At the tip of a stud-driving spindle, this piece grips the free thread of an M10 x 1.25 stud, drives it home and lets go when the spindle reverses. Distances count from its mouth.

- Torque: 25 N·m at most. The stud's end jams against a hardened tip 10 mm in.
- The tip belongs to a quill whose head, from 14 to 24 mm, has a two-start right-hand square thread: 16 mm outside, 12.2 mm root, 8 mm lead, 2.1 mm grooves.
- A 6 mm cross pin, 22 mm long, passes through the quill at 29 mm.
- In reverse the piece must turn 30° on the quill, then be stopped.
- It works inside a 23 mm bore.
- Studs may stand 0.5 mm off the axis.
- Two a year, with thousands of studs each.

At a thread factor of 0.14, 25 N·m on an M10 jams the stud with 25/(0.14 x 0.010) = 18 kN. All of it pulls through this sleeve, so I turn it from 42CrMo4 and harden it. The outside is 22 mm, which just clears the 23 mm bore. At the 16.6 mm relief between the two threads 164 mm² remain, or 110 MPa.

A 12 mm cone, 1 mm deep, gathers the stud; behind it 8 mm are tapped M10 x 1.25. The square thread inside matches the quill's over 10 mm and bears the 18 kN at about 95 MPa, greased. It has 0.4 mm of play on diameter, so the mouth can shift to find a stud off the axis.

Two slots of 11 x 6.6 mm let the pin travel 5 mm, which is the 30°. They are tilted 7.5° to follow the 8 mm lead. The pin only ends the turn; the thread takes the jam.

The part in build123d (millimetres):

```python
"""Driver sleeve. Screws onto the stud M10 x 1.25 until that jams on the quill's tip. The square thread, packed with MoS2 grease, bears those 18 kN at 95 MPa,
and in reverse draws the tip back 0.7 mm; the pin only ends that turn. The thread's play lets the mouth find a stud 0.5 mm off the axis."""

import math
from build123d import *

CUT = Mode.SUBTRACT
RAMP_D, RAMP_ROOT, RAMP_LEAD, RAMP_STARTS, RAMP_GROOVE, RAMP_PLAY = 16, 12.2, 8, 2, 2.1, 0.4  # square thread
RAMP_FROM = 14
RAMP_TO = 24
SLEEVE_BORE, SLEEVE_THREAD, SLEEVE_MOUTH, DRIVER_PIN_D, DRIVER_PIN_AT = 16.6, 9, 12, 6, 29
DRIVER_SLOT_L, DRIVER_SLOT_W, DRIVER_SLOT_TILT = 11, 6.6, 7.5
SLEEVE_D, SLEEVE_L = 22, 35


def turned(*profile, mode=Mode.ADD):
    """Revolves corners (diameter, z) about z."""
    with BuildSketch(Plane.XZ) as half:
        Polygon(*[(d / 2, z) for d, z in profile], align=None)
    revolve(half.sketch, Axis.Z, mode=mode)


def ramp_grooves(inside, outside, phase, z0, z1):
    """The grooves of the driver's steep right-hand thread between two heights; phase is the height of one on the x axis."""
    with BuildLine() as path:
        Helix(RAMP_LEAD, RAMP_LEAD, RAMP_D / 2)
    with BuildSketch(Plane.XZ) as section:
        with Locations(((inside + outside) / 4, 0)):
            Rectangle((outside - inside) / 2, RAMP_GROOVE)
    turn = sweep(section.sketch, path.line, is_frenet=True, mode=Mode.PRIVATE)
    zone, pitch = Solid.make_cylinder(outside, z1 - z0, Plane.XY.offset(z0)), RAMP_LEAD / RAMP_STARTS
    for k in range(math.ceil((z0 - phase - RAMP_LEAD - RAMP_GROOVE / 2) / pitch), math.ceil((z1 - phase + RAMP_GROOVE / 2) / pitch)):
        add(Pos(0, 0, phase + k * pitch) * turn & zone, mode=CUT)


DRIVER_SLOT = Pos(0, DRIVER_PIN_AT) * Rot(0, 0, DRIVER_SLOT_TILT) * Pos((DRIVER_SLOT_L - DRIVER_PIN_D) / 2, 0)  # the pin lies at its driving end

core = RAMP_ROOT + RAMP_PLAY
with BuildPart() as part:
    turned((10, 1), (SLEEVE_MOUTH, 0), (SLEEVE_D - 4, 0), (SLEEVE_D, 2), (SLEEVE_D, SLEEVE_L), (SLEEVE_BORE, SLEEVE_L), (SLEEVE_BORE, RAMP_TO), (core, RAMP_TO),
           (core, RAMP_FROM), (SLEEVE_BORE, RAMP_FROM), (SLEEVE_BORE, SLEEVE_THREAD), (10, SLEEVE_THREAD))
    ramp_grooves(core - 1, RAMP_D + RAMP_PLAY, RAMP_FROM + RAMP_LEAD / RAMP_STARTS / 2, RAMP_FROM - 1, RAMP_TO + 1)
    for turn in (0, 180):
        with BuildSketch(Plane.YZ.rotated((0, 0, turn))):
            with Locations(DRIVER_SLOT):
                SlotOverall(DRIVER_SLOT_L, DRIVER_SLOT_W)
        extrude(amount=SLEEVE_D, mode=CUT)

result = part.part
```
